A glowing green ring on the robot's upper door shows its state. This part is what people see of it. Green LEDs shine from behind through a milky panel that lies flush in the door's gently curved face.

All outlines share one centre and one barrel shape, given as width, height at the ends, height in the middle:
- dark window in the ring's middle, bonded to the same panel: 84 x 20 x 37 mm, standing 2.6 mm proud of the door's face;
- seam between panel and upper door, 0.6 mm wide, to be hidden: 92.8 x 20.8 x 50.8 mm at its inner edge;
- edge of the lower door, which opens separately: 102 x 30 x 60 mm.

The window keeps a gate stub, 5 mm wide and 0.7 mm thick, at the back of its upper edge. There is no load beyond wiping. Make 2,000 a year.

The ring has to cover one seam without touching the lower door. An outline of 98 x 26 x 56 mm reaches 2 mm past the seam and stays 2 mm inside the lower door's edge.

It is moulded in green PC, so the ring still reads as green with the LEDs off, and it withstands knocks and wiping. It is 1.5 mm thick and follows the door's curve, with 0.1 mm left for the bond. Its front stands 1.6 mm proud, 1 mm below the dark window.

The opening is 0.2 mm larger than the window all round. At the back of its upper edge a notch 8 mm wide, reaching 0.8 mm beyond the window, takes the window's gate stub. The notch stops 0.7 mm short of the front face, so the face stays whole. But the stub is dark and the ring is lit from behind: where the stub reaches behind the ring, by up to 0.6 mm, it can show as a faint nick in the glow. If it does on the first lit rings, trim the stub to 0.2 mm, so that it ends within the gap round the window.

The model, in build123d:

```python
"""Light guide, drawn in its place on the robot: the outlines' centre is at x = 0, z = 660 above the floor, where the door's face lies at y = -192 and looks toward -y."""

import math
from functools import cache
from build123d import *

GLUE = 0.1  # bond line
GATE_RELIEF = (8, 0.8)  # long and deep, behind a window's edge: room for what is left of the gate of the piece in it


def polar(radius, degrees):
    return radius * math.cos(math.radians(degrees)), radius * math.sin(math.radians(degrees))


def slope(degrees):
    return math.tan(math.radians(degrees))


SKIN = [(330, 236, 236, 236, 235, 20), (400, 225, 220, 224, 155, 16), (490, 212, 203, 207, 93, 11), (580, 201, 193, 193, 60, 6), (660, 195, 190, 184, 47, 3),
        (740, 197, 192, 179, 44, 2), (820, 201, 196, 176, 44, 2), (900, 203, 200, 175, 44, 2), (985, 203, 200, 175, 44, 2)]
STRIP_Z = 660
OVAL, OVAL_GUIDE = (84, 20, 37), (98, 26, 56)  # width, height at the ends, height in the middle
CUP_FLOOR_Y = -178.5
DOOR_PROUD = 2
RIGHT = (1, 0, 0)
FRONT = (0, -1, 0)


def oblong(width, height, radius=0, centre=(0, 0)):
    return [(centre[0] + i * width / 2, centre[1] + k * height / 2, radius) for i, k in ((-1, -1), (1, -1), (1, 1), (-1, 1))]


def outline(points, close=True):
    """A wire through corners (u, v) or (u, v, radius)."""
    spots, turns = [Vector(*p[:2]) for p in points], []
    for k, (spot, point) in enumerate(zip(spots, points)):
        radius = point[2] if len(point) > 2 else 0
        if radius > 0:
            back, on = (spots[k - 1] - spot).normalized(), (spots[(k + 1) % len(spots)] - spot).normalized()
            half = math.radians(back.get_angle(on)) / 2
            run = radius / math.tan(half)
            turns.append([spot + back * run, spot + (back + on).normalized() * (radius / math.sin(half) - radius), spot + on * run])
        else:
            turns.append([spot])
    edges = []
    for k, turn in enumerate(turns):
        if len(turn) > 1:
            edges.append(Edge.make_three_point_arc(*turn))
        if close or k + 1 < len(turns):
            edges.append(Edge.make_line(turn[-1], turns[(k + 1) % len(turns)][0]))
    return Wire(edges)


def grown(points, by, radii=0):
    """An anticlockwise outline with its sides moved out by one distance, or each by its own."""
    by = by if isinstance(by, (list, tuple)) else [by] * len(points)
    spots = [Vector(*p[:2]) for p in points]
    normals = [(b - a).normalized().cross(Vector(0, 0, 1)) for a, b in zip(spots, spots[1:] + spots[:1])]
    moved = []
    for k, point in enumerate(points):
        m, n = normals[k - 1], normals[k]
        turn = m.cross(n).Z
        radius = point[2] + math.copysign(1, turn) * radii if len(point) > 2 and point[2] else 0
        moved.append((point[0] + (by[k - 1] * n.Y - by[k] * m.Y) / turn, point[1] + (by[k] * m.X - by[k - 1] * n.X) / turn, radius))
    return moved


def prism(plane, points, length, draft=0, grow=0):
    """An outline, grown all round, carried along the plane's normal; it narrows by draft on the way."""
    points = grown(points, grow, grow) if grow else points
    if not draft:
        return Solid.extrude(Face(plane * outline(points)), plane.z_dir * length)
    return Solid.make_loft([plane * outline(points), plane.offset(length) * outline(grown(points, -abs(length) * slope(draft)))], True)


def one(shapes):
    """The result of a boolean as one shape."""
    solids = shapes.solids()
    return solids[0] if len(solids) == 1 else Compound(solids)


def within(shape, *limits):
    for limit in limits:
        shape = one(shape.intersect(limit))
    return shape


def less(shape, *cuts):
    return one(shape.cut(*cuts))


def section(plane, half, front, rear, corner, crown, inset=0):
    """A rounded square of eight tangent arcs: four corners and four crowned sides."""
    deep, middle, sag = (front + rear) / 2, (rear - front) / 2, slope(crown / 2)
    x = (half - corner - sag * (deep - corner)) / (1 - sag**2)
    centre = Vector(x, deep - corner - sag * x)
    quarter = [centre + Vector(*polar(corner - inset, angle)) for angle in (crown, 45, 90 - crown)]
    back = [*quarter, Vector(0, deep - inset), *[Vector(-p.X, p.Y) for p in quarter[::-1]], Vector(inset - half, 0)]
    points = [plane.from_local_coords((p.X, p.Y + middle)) for p in back + [-p for p in back] + back[:1]]
    return Wire([Edge.make_three_point_arc(*points[k : k + 3]) for k in range(0, 16, 2)])


@cache
def skin(inset=0, forward=0):
    """The cabin, inset from its outer face."""
    return Solid.make_loft([section(Plane((0, -forward, z)), *row, inset) for z, *row in SKIN])


def door_skin(inset=0):
    return skin(inset, DOOR_PROUD)


def gate_relief(plane, window_height, limit):
    """A hidden notch in the middle of a window's upper edge."""
    return within(prism(plane, oblong(GATE_RELIEF[0], 2 * GATE_RELIEF[1], 0, (0, window_height / 2)), 60), limit)


def barrel(size, grow=0):
    """The barrel outline, from its width, height at the ends and height in the middle."""
    half, end, middle = (v / 2 + grow for v in size)
    return Wire([Edge.make_three_point_arc((-half, -end), (0, -middle), (half, -end)), Edge.make_line((half, -end), (half, end)),
                 Edge.make_three_point_arc((half, end), (0, middle), (-half, end)), Edge.make_line((-half, end), (-half, -end))])


def ring_plane(y):
    return Plane((0, y, STRIP_Z), RIGHT, FRONT)


def oval(size, grow=0):
    """That outline, carried through the door."""
    return Solid.extrude(Face(ring_plane(-210) * barrel(size, grow)), (0, 50, 0))


def layer(limit, outer, inner, body=skin):
    """What lies inside a limit between two insets of the skin."""
    return less(within(limit, body(outer)), body(inner))


@cache
def make_light_guide():
    with BuildPart() as guide:
        add(layer(oval(OVAL_GUIDE), -1.6, -GLUE, door_skin))
        add([oval(OVAL, 0.2), gate_relief(ring_plane(CUP_FLOOR_Y), OVAL[2], door_skin(-0.9))], mode=Mode.SUBTRACT)
    return guide.part


result = make_light_guide()
```
